This piece carries the whole arm of a robot that lifts 2,400 kg, and turns with it. Heights are from the slewing ring's top face, the rest from its axis.

- Ring, below: 1,190 mm outside, 24 M16 on 1,144 mm.
- Swivel reducer: 600 mm flange seated at height 25, 520 body, 16 M16 on 560.
- Gear housing: face at 100, 604 pilot, seven M10 on 648.
- Shoulder axis: 630 forward, 870 up. Two reducers seat 600 either side of the middle: 720 flange, 620 body, 20 M20 on 670. Motor covers at 690: 744 pilot, 16 M10 on 776. Between them swing hubs 800 wide.
- Balancer stand: face at 53, six M20 at radius 680, rear far quarter.
- M36 stop screws facing inward, two per side, 400 to 440 from the shoulder axis.
- Motor cables: a 50 mm hole in each cheek's inner face, 260 forward and 325 up, and one in its outer face, 540 forward and 345 up.
- An M20 grease plug on top of each shoulder gear space, 642 from the middle.

Loads: 170 kN m tilting, 66 kN m per shoulder reducer, double in emergency stops. Thirty a year.

Two large reducers must share one axis above a slewing ring, so I make ring seat, deck and both cheeks one hollow casting. Ductile iron in sand suits the cored shape and 30 a year.

The cheeks are boxes with 12 mm walls. A hollow cross beam joins them at the front, and the space behind it stays open for the swivel gears. Their inner faces stand 420 mm from the middle, 20 mm clear of the hubs.

Each shoulder reducer's 20 M20 screws share 66 kN m at a 335 mm radius: 66 / (20 × 0.335) = 9.9 kN each, or 20 kN in an emergency stop, which their clamping friction can hold. The drums round these seats are 970 mm across.

The tapped holes for the reducers and the motor covers run right through their flanges, which are 27 to 40 mm thick, and so open the greased gear spaces. I have their screws put in with thread sealant, or grease would creep out along them. Sealant changes the threads' friction, so the screws are tightened before it sets, to the torque for threads wetted with it.

Ribs 26 mm thick brace the rim under the deck. The stop screws have bosses that run through to the drum's outer wall, 600 mm from the middle, so a blow doesn't land on 12 mm of iron alone. The near cheek's lower boss runs on 73 mm to the cheek's outer wall, because the drum's wall ends 432 mm from the shoulder axis there and would meet under a third of the boss's end.

The model, in CadQuery:

```python
"""Turntable. z counts from the floor, so the slewing ring's top face is at 805; x points forward, y to the far side."""

import math
import cadquery as cq

SHOULDER_X, SHOULDER_Z = 630, 1675
WALL = 12
STOCK = 3
CASE_PLAY = 0.2
RING_PLAY = 0.3
RING_Z = 735
RING_H = 70
RING_D = 1190
DECK_Z, RIM_R, RIM_Z, SKIRT_R, SKIRT_Z = 850, 760, 812, 660, 663
RIBS, RIB_T = 16, 26
PEDESTAL_R, PEDESTAL_BACK = 720, 61
CHEEK_IN, CHEEK_OUT = 420, 685
DRUM_R, DRUM_A, COLLAR_R = 485, 600, 432
COVER_A = 690
COVER_R = 402
COVER_PILOT = 744
BUFFER_R, BUFFER_ANGLES = {-1: 440, 1: 400}, {-1: (45.5, 232), 1: (94.5, 262.5)}
STOP_PAD = 8
CHEEK_PORT, CHEEK_GLAND, GLAND_D = (260, 1130), (540, 1150), 50  # cable ways
SWIVEL_ANGLE = 227.5
PAN_Z = 905
PAN_R = 345
O_RING_SEAT = 1.45  # a corner groove's legs, in cords
STAND_Z, STAND_R = 858, 730

SWIVEL_BODY, SWIVEL_FLANGE, SWIVEL_FLANGE_Z = 520, 600, 130
SHOULDER_BODY = 620
PILOT_H = 8
SWIVEL_Z = 700  # output face of the axis 1 reducer
PITCH = {10: 1.5, 16: 2, 20: 2.5, 36: 4}


def level(z, x=0, y=0, way=1):
    return cq.Plane((x, y, z), (1, 0, 0), (0, 0, way))


def side(y, x=0, z=0, way=-1):
    """Square to y, looking out along way."""
    return cq.Plane((x, y, z), (1, 0, 0), (0, way, 0))


def cheek(a, way):
    return side(way * a, SHOULDER_X, SHOULDER_Z, way)


def polar(r, degrees):
    return r * math.cos(math.radians(degrees)), r * math.sin(math.radians(degrees))


def circle_of(r, count):
    return [polar(r, (180 + 360 * k) / count) for k in range(count)]


def rectangle(u0, u1, v0, v1):
    return [(u0, v0), (u1, v0), (u1, v1), (u0, v1)]


def turned(profile, at):
    """Revolves corners (radius, height) about the plane's normal."""
    half = cq.Plane(at.origin, at.xDir, -at.yDir)
    return cq.Workplane(half).polyline(profile).close().revolve(360, (0, 0, 0), (0, 1, 0))


def rod(d, at, start, stop, points=((0, 0),)):
    return cq.Workplane(at).workplane(offset=start).pushPoints(list(points)).circle(d / 2).extrude(stop - start)


def facing(at, d, inner=0):
    return turned(rectangle(inner / 2, d / 2, 0, STOCK + 1), at)


def bore(at, d, depth, cored, lead=1):
    """cored: the cut begins at this diameter, inside the cored hole; lead: the chamfer at its mouth, large where it holds an O-ring."""
    r = d / 2
    return turned([(cored / 2, -depth), (r, -depth), (r, -lead), (r + lead, 0), (cored / 2, 0)], at)


def reducer_seat(at, body, depth):
    return bore(at, body + CASE_PLAY, depth, body - 4 * STOCK)


def tapped(at, points, size, depth):
    """depth is the thread's."""
    drill = round(size - PITCH[size] + 0.01, 1)
    return rod(size, at, 0, -depth, points).union(rod(drill, at, 0, -depth - 3 * PITCH[size], points))


RING_OUTER_BOLTS = circle_of(572, 24)
PAN_BOLTS = [polar(324, a) for a in (60, 100, 140, 180, 220, 260, 300)]
STAND_BOLTS = [polar(680, a) for a in (122, 133, 146, 160, 170, 94)]
SWIVEL_CASE_BOLTS = circle_of(280, 16)
SHOULDER_CASE_BOLTS = circle_of(335, 20)
SWIVEL_SEAT_Z = SWIVEL_Z + SWIVEL_FLANGE_Z
PAN_PILOT = SWIVEL_FLANGE + 4
COVER_BOLTS = circle_of(388, 16)
swivel_plane = cq.Plane((0, 0, PAN_Z), (*polar(1, SWIVEL_ANGLE), 0), (0, 0, 1))


def buffer_plane(way):
    return side(way * (CHEEK_IN - STOP_PAD), SHOULDER_X, SHOULDER_Z, -way)


def buffer_points(way):
    """The stop screws stand on the cheeks' inner faces, just past the ends of axes 2 and 3."""
    return [polar(BUFFER_R[way], way * angle) for angle in BUFFER_ANGLES[way]]


TURNTABLE_PAD = level(DECK_Z - 18, 440, way=-1)  # the casting is fed here


def pedestal(by):
    """Both cheeks under their drums and the cross beam between them, shrunk by a wall."""
    flank = cq.Workplane("XZ").polyline([
        (PEDESTAL_BACK, 978), (700, 978), (700, 1000), (860, 1215), (975, 1410),
        (SHOULDER_X, 1671), (98, 1671), (PEDESTAL_BACK, 1635)]).close()
    if by:
        flank = flank.offset2D(-by)
    body = flank.extrude(CHEEK_OUT - by, both=True)
    for way in (-1, 1):
        chin = cq.Plane((380, way * CHEEK_OUT, 980), normal=(0.553, way * 0.33, -0.765))
        heel = cq.Plane((165, way * CHEEK_OUT, 0), normal=(-0.36, way * 0.933, 0))
        for facet in (chin, heel):
            body = body.cut(cq.Workplane(facet).workplane(offset=-by).rect(6000, 6000).extrude(2000))
    bottom = DECK_Z - (1 if by == 0 else 0)
    a, b = CHEEK_OUT - 8 - by, CHEEK_OUT - 48 - by
    foot = (
        cq.Workplane(level(bottom))
        .polyline([(800, a), (165, a), (PEDESTAL_BACK + by, b), (PEDESTAL_BACK + by, -b), (165, -a), (800, -a)])
        .close()
        .extrude(1035 - bottom)
        .intersect(rod(2 * (PEDESTAL_R - by), level(0), bottom, 1035))
    )
    gap = (
        cq.Workplane("XZ")
        .polyline([(0, 800), (400 + by, 800), (400 + by, 1130 - by), (1100, 1130 - by), (1100, 1800), (0, 1800)])
        .close()
        .extrude(CHEEK_IN + by, both=True)
    )
    return body.union(foot).cut(gap)


def sector(r0, r1, a0, a1, z0, z1):
    ring = cq.Workplane(level(z0)).circle(r1).circle(r0).extrude(z1 - z0)
    wedge = (
        cq.Workplane(level(z0))
        .polyline([(0, 0), polar(2 * r1, a0), polar(2 * r1, (a0 + a1) / 2), polar(2 * r1, a1)])
        .close()
        .extrude(z1 - z0)
    )
    return ring.intersect(wedge)


def fin(profile, angle):
    """A rib of the skirt, drawn in (radius, height)."""
    return cq.Workplane("XZ").polyline(profile).close().extrude(RIB_T / 2, both=True).rotate((0, 0, 0), (0, 0, 1), angle)


def drum_pad(points, y0, y1):
    """A prism on the far drum, drawn about the shoulder's axis."""
    return cq.Workplane("XZ", origin=(SHOULDER_X, y0, SHOULDER_Z)).polyline(points).close().extrude(y0 - y1)


def turntable_skin():
    seat, under = RING_Z + RING_H, DECK_Z - 13
    outermost = cq.selectors.RadiusNthSelector(-1)
    skin = turned([
        (257, 795), (257, SWIVEL_SEAT_Z + STOCK), (299, SWIVEL_SEAT_Z + STOCK), (299, PAN_Z + STOCK), (PAN_R - 2, PAN_Z + STOCK), (PAN_R, DECK_Z),
        (RIM_R, DECK_Z), (RIM_R, RIM_Z), (RIM_R - 13, RIM_Z), (RIM_R - 15, under), (SKIRT_R + 2, under), (SKIRT_R - 1, SKIRT_Z), (SKIRT_R - 11, SKIRT_Z),
        (SKIRT_R - 14, under), (618, under), (612, seat - PILOT_H - STOCK), (592, seat - PILOT_H - STOCK), (592, seat - STOCK), (550, seat - STOCK), (546, under),
        (322, under), (304, 795)], level(0))
    skin = skin.edges(outermost).edges(">Z").fillet(4)

    rib = [(SKIRT_R - 5, under + 1), (RIM_R - 4, under + 1), (RIM_R - 4, 790), (SKIRT_R + 18, SKIRT_Z - 3), (SKIRT_R - 5, SKIRT_Z - 3)]
    dog = rectangle(SKIRT_R - 5, RIM_R - 4, 632, under + 1)
    for k in range(1, RIBS):
        profile = dog if k in (1, RIBS - 1) else rectangle(SKIRT_R - 5, RIM_R - 4, SKIRT_Z + 8, under + 1) if k == RIBS // 2 else rib
        skin = skin.union(fin(profile, 360 * k / RIBS))
    for angle in (-11, 11):  # inner pair of dogs; no pin meets them, and the controller alone limits axis 1
        skin = skin.union(fin(dog, angle))

    skin = skin.union(sector(640, STAND_R + 4, 87, 177, DECK_Z - 1, STAND_Z + STOCK))
    skin = skin.union(rod(56, level(0), RIM_Z - 4, DECK_Z - 2, STAND_BOLTS))
    skin = skin.union(cq.Workplane(TURNTABLE_PAD).workplane(offset=-6).circle(38).extrude(6 + STOCK, taper=3))
    skin = skin.union(pedestal(0))

    drum = turned([
        (0, CHEEK_IN), (DRUM_R, CHEEK_IN), (DRUM_R, DRUM_A), (COLLAR_R, DRUM_A), (COLLAR_R, CHEEK_OUT - 4), (COLLAR_R - 5, CHEEK_OUT + 1), (COVER_R + 3, CHEEK_OUT + 1),
        (COVER_R + 2, COVER_A + STOCK), (0, COVER_A + STOCK)], cheek(0, 1))
    drum = drum.edges(outermost).edges(">Y").fillet(8)
    drum = drum.edges(outermost).edges("<Y").fillet(6)
    drum = (
        drum
        .union(drum_pad(rectangle(-29, 29, COLLAR_R - 8, COLLAR_R + 6), DRUM_A - 1, CHEEK_OUT - 2))  # grease boss
        .union(drum_pad([(470, -38), (494, -42), (487, -125), (460, -118)], 450, 570))  # zero mark pad
        .union(drum_pad([(-464, 257), (-400, 257), (-437, 96)], 470, DRUM_A + 8))  # sling lug
    )
    skin = skin.union(drum).union(drum.mirror("XZ"))

    for way in (-1, 1):
        skin = skin.union(
            cq.Workplane(buffer_plane(way))
            .workplane(offset=-STOP_PAD - 1)
            .pushPoints(buffer_points(way))
            .circle(45)
            .extrude(STOP_PAD + 1, taper=10)
        )
    return skin


def turntable_room():
    room = pedestal(WALL)
    for way in (-1, 1):
        at = cheek(0, way)
        room = room.cut(turned([(0, 560), (360, 560), (372, DRUM_A - 13), (COLLAR_R, DRUM_A - 13), (COLLAR_R, 700), (0, 700)], at))
        room = room.union(turned([
            (0, CHEEK_IN - 30), (325, CHEEK_IN - 30), (325, CHEEK_IN + WALL), (DRUM_R - WALL, CHEEK_IN + WALL), (DRUM_R - WALL, DRUM_A - 13), (372, DRUM_A - 13), (360, 560),
            (307, 560), (307, DRUM_A + STOCK), (360, DRUM_A + STOCK), (364, DRUM_A), (COLLAR_R - WALL, DRUM_A), (COLLAR_R - WALL, 663), (369, 663), (369, 730), (0, 730)], at))
        stop = buffer_plane(way)
        for u, v in buffer_points(way):
            room = room.cut(rod(96, stop, -85, 1 - STOP_PAD - WALL, [(u, v)]))
            tie = CHEEK_OUT if way < 0 and v > 0 else DRUM_A  # the drum's outer wall ends short of the near cheek's lower stop
            room = room.cut(rod(52, stop, CHEEK_IN - STOP_PAD - tie, -84, [(u, v)]))  # ties the stop's boss to the drum's outer wall, or to the cheek's
            room = room.union(rod(24, stop, -60, 30, [(u, v)]))
        room = room.union(rod(GLAND_D, side(0, *CHEEK_PORT, way), CHEEK_IN - 30, CHEEK_IN + 30))
        room = room.union(rod(GLAND_D, side(0, *CHEEK_GLAND, way), CHEEK_OUT - 30, CHEEK_OUT + 30))
    return room


# The tapped holes for the reducers and the motor covers run through their flanges, so their screws take thread sealant.
TURNTABLE_CUTS = [
    facing(TURNTABLE_PAD, 90),
    facing(level(RING_Z + RING_H - PILOT_H, way=-1), 1256, 1170),
    bore(level(RING_Z + RING_H - PILOT_H, way=-1), RING_D + RING_PLAY, PILOT_H, 1085),
    tapped(level(RING_Z + RING_H, way=-1), RING_OUTER_BOLTS, 16, 30),
    cq.Workplane(level(STAND_Z))
    .polyline([(41, 590), (41, 760), (-770, 760), (-770, 20), (-620, 20), (-400, 400)])
    .close()
    .extrude(STOCK + 1),
    facing(level(PAN_Z), 700, 580),
    bore(level(PAN_Z), PAN_PILOT, PAN_Z - SWIVEL_SEAT_Z, 505),
    reducer_seat(level(SWIVEL_SEAT_Z), SWIVEL_BODY, 37),
    tapped(level(SWIVEL_SEAT_Z), SWIVEL_CASE_BOLTS, 16, 40),
    tapped(swivel_plane, PAN_BOLTS, 10, 27),
    tapped(level(STAND_Z), STAND_BOLTS, 20, 36),
]
for way in (-1, 1):
    TURNTABLE_CUTS += [
        facing(cheek(COVER_A, way), 2 * COVER_R + 14, 720),
        bore(cheek(COVER_A, way), COVER_PILOT, 30, COVER_PILOT - 4 * STOCK, 5 * O_RING_SEAT),
        facing(cheek(DRUM_A, way), 725, 600),
        reducer_seat(cheek(DRUM_A, way), SHOULDER_BODY, 42),
        tapped(cheek(DRUM_A, way), SHOULDER_CASE_BOLTS, 20, 46),
        tapped(cheek(COVER_A, way), COVER_BOLTS, 10, 32),
        tapped(buffer_plane(way), buffer_points(way), 36, 62),
        tapped(level(SHOULDER_Z + COLLAR_R + 6, SHOULDER_X, way * 642), [(0, 0)], 20, 26),
    ]

piece = turntable_skin().cut(turntable_room())
for feature in TURNTABLE_CUTS:
    piece = piece.cut(feature)

result = piece
```
